At the rear of a hollow motor shaft, one small carrier must hold a magnet ring and support the end of a slower tube inside the shaft. z = 0 is the stop face on the shaft, rising to the rear.

Requirements:
- Shaft end: Ø23.96 with two flats 21.88 mm apart, reaching z = 1.8. It turns at up to 3,000 rpm.
- Tube bearing: 20 × 27 × 4 mm, from z = 2.3. Only its outer ring may touch the carrier.
- Magnet ring: outside 46, bore 40, 2.5 mm thick, lower face at z = 5.3, concentric with the shaft.
- A second ring, Ø34, turns with the tube from z = 6.7 upward and must run free.
- The joint warms by about 50 K.
- Loads are small, but nothing may work loose.
- 600 a year.

Magnet ring and bearing must run true to the shaft, so both seats are turned on one piece of 6061-T6. The shaft hole, with its flats, is then milled.

A 2 mm web sits on the shaft. Its hole is 24 mm round and 22 mm across the flats. The round part has 0.04 mm of play and does the centring; the flats have 0.12 mm, which retaining compound fills.

The bearing is bonded in a 27.03 mm bore. A 0.01 mm press fit would not last, because over 50 K the aluminium grows 27 × 11 × 10⁻⁶ × 50 = 0.015 mm more than the steel. A shoulder 0.3 mm high with a 25 mm bore touches the outer ring alone.

The rim is 46 mm across, as wide as the magnet ring, and seats it at z = 5.3. A 39.94 mm pilot only 0.8 mm high centres it. The hub ends at z = 6.1, so the ring on the tube clears it by 0.6 mm.

CAD program (CadQuery, mm):

```python
"""Large encoder hub. z is counted along the whole joint: the stop face on the shaft, z = 0 in the brief, lies at z = 124.5 here."""

import cadquery as cq

FLOAT = 0.03  # on the bore in which a bearing is bonded or slides
GLUE = 0.06  # off the diameter of a bonded seat
SHIELD_FLANGE = 4
MOTOR_RING_D = 46
MOTOR_RING_BORE = 40
MOTOR_RING_T = 2.5
MOTOR_RING_GAP = 1.7
ENCODER_WEB = 2

# J1, J2, J3
z_bearing, hub_sink = 6, 2
bearing_w = 15
spline_w = 10
cup_reach = 24
stack, end_turns, shield_pilot = 28, 5, 3
ball, shaft_d, shaft_flats = (25, 37, 7), 29, 22
tube_ball = (20, 27, 4)
brake_h, post = 13, 25

# z runs from the seam at the output into the housing
z_bulkhead = z_bearing + bearing_w
z_hub = z_bulkhead - hub_sink
z_spline = z_hub + cup_reach
z_wall = z_spline + spline_w
z_ball = z_wall + 2
z_motor = z_ball + ball[2]
z_stack = z_motor + 1 + end_turns
z_collar = z_stack + stack + 1
z_shield = z_collar + end_turns
z_can_end = z_shield + shield_pilot
z_brake = z_shield + ball[2] + 2
z_encoder = z_brake + brake_h + 0.5
z_tube_ball = z_encoder + ENCODER_WEB + 0.3
z_post = z_can_end + SHIELD_FLANGE
z_board = z_post + post
z_motor_ring = z_board - MOTOR_RING_GAP - MOTOR_RING_T

# On the rotor's flats; it carries the motor's encoder ring, and the bearing of the cable tube.
top, web = z_motor_ring + 0.8, z_encoder + ENCODER_WEB
rim = MOTOR_RING_D / 2
seat = (tube_ball[1] + FLOAT) / 2
pilot = (MOTOR_RING_BORE - GLUE) / 2

hub = (
    cq.Workplane("XZ")
    .polyline([
        (0, z_encoder),
        (rim - 0.3, z_encoder),
        (rim, z_encoder + 0.3),
        (rim, z_motor_ring),
        (pilot, z_motor_ring),
        (pilot, top - 0.2),
        (pilot - 0.2, top),
        (seat + 0.3, top),
        (seat, top - 0.3),
        (seat, z_tube_ball),
        (seat - 1, z_tube_ball),
        (seat - 1, web),
        (0, web),
    ])
    .close()
    .revolve(360, (0, 0, 0), (0, 1, 0))
)

shaft_end = (
    cq.Workplane("XY", origin=(0, 0, z_encoder))
    .circle((ball[0] - 1) / 2)
    .extrude(ENCODER_WEB)
    .intersect(
        cq.Workplane("XY", origin=(0, 0, z_encoder))
        .rect(shaft_flats, shaft_d)
        .extrude(ENCODER_WEB)
    )
)

result = hub.cut(shaft_end)
```
